When an arm of the drone folds, it draws its three leads out of the root tube by 32 mm, and they have to go back in without tangling. This part stores that slack.

It lies along the middle of a tube with a 36 mm bore. A guide at the outer end holds it in a slot 2.4 mm thick, 20.4 mm wide and 4 mm deep. Taking the slot's mouth as zero, about 220 mm of tube is free inward. The leads are 5.3, 5.3 and 3 mm thick. They are wound side by side as three helices at 12 mm radius, two turns each with a pitch of 82 mm, on the bench before the tube goes on. They must stay apart, and be free to draw in toward the centre. The only load is the leads' own spring. Quantity: 800 a year.

A helix at 12 mm radius uses 111 mm of lead for each 82 mm of pitch. Drawn in to about 5.7 mm radius it uses 89 mm, so each turn gives up some 22 mm, and two turns cover the 32 mm asked. The spine can therefore be only 6 mm wide, or the leads couldn't draw in that far.

Nine teeth, 8 mm wide, keep the leads apart. They stand alternately above and below the spine at steps of 13.7 mm, one between each two neighbouring leads. Across the tips the comb is 35 mm, so the bore shuts the gaps and no lead can jump a tooth. The tang is 20 mm wide and enters the slot by 4 mm.

All of this is flat, so I rout it from 2 mm phenolic laminate, which insulates and stays straight when warm. Inner corners have a 3.1 mm radius for a 6 mm cutter, and the tooth tips are rounded by 3 mm to spare the insulation.

The model, in CadQuery:

```python
"""Lead comb. The harness is wound on it on the bench. A tooth stands between each two leads, above and below in turn, and the tube then shuts the gaps."""

import cadquery as cq

GUIDE_L = 28
FOLD_X = 362
ROOT_BOLTS = (-59, -45)
COIL_X = 108
COIL_PITCH = 82
COIL_TURNS = 2
COMB_W = 35
COMB_T = 2
COMB_SPINE = 6
COMB_TOOTH = 8
COMB_TANG = (4, 20)

GUIDE_X = FOLD_X + (sum(ROOT_BOLTS) - GUIDE_L) / 2

teeth = [(COIL_X - GUIDE_X + COIL_PITCH * k / 6, (-1) ** (k + 1)) for k in range(2, 6 * COIL_TURNS - 1)]
start, (deep, wide) = teeth[0][0] - COMB_TOOTH, COMB_TANG


def side(s):
    edge, tip = s * COMB_SPINE / 2, s * COMB_W / 2
    tooth = lambda x: [(x - COMB_TOOTH / 2, edge), (x - COMB_TOOTH / 2, tip), (x + COMB_TOOTH / 2, tip), (x + COMB_TOOTH / 2, edge)]
    return [(start, edge), *(p for x, up in teeth if up == s for p in tooth(x)), (-deep, edge), (-deep, s * wide / 2), (deep, s * wide / 2)]


def corners(y, x_min, x_max):
    """Picks the upright edges at y to either side of the spine, between two x."""
    return lambda e: abs(abs(e.Center().y) - y) < 0.01 and x_min < e.Center().x < x_max


result = (
    cq.Workplane("XY")
    .polyline(side(-1) + side(1)[::-1])
    .close()
    .extrude(COMB_T)
    .edges("|Z")
    .filter(corners(COMB_W / 2, start, 0))
    .fillet(3)
    .edges("|Z")
    .filter(corners(COMB_SPINE / 2, start + 1, 0))
    .fillet(3.1)
    .edges("|Z")
    .filter(corners(wide / 2, -deep - 1, 0))
    .fillet(2)
)
```
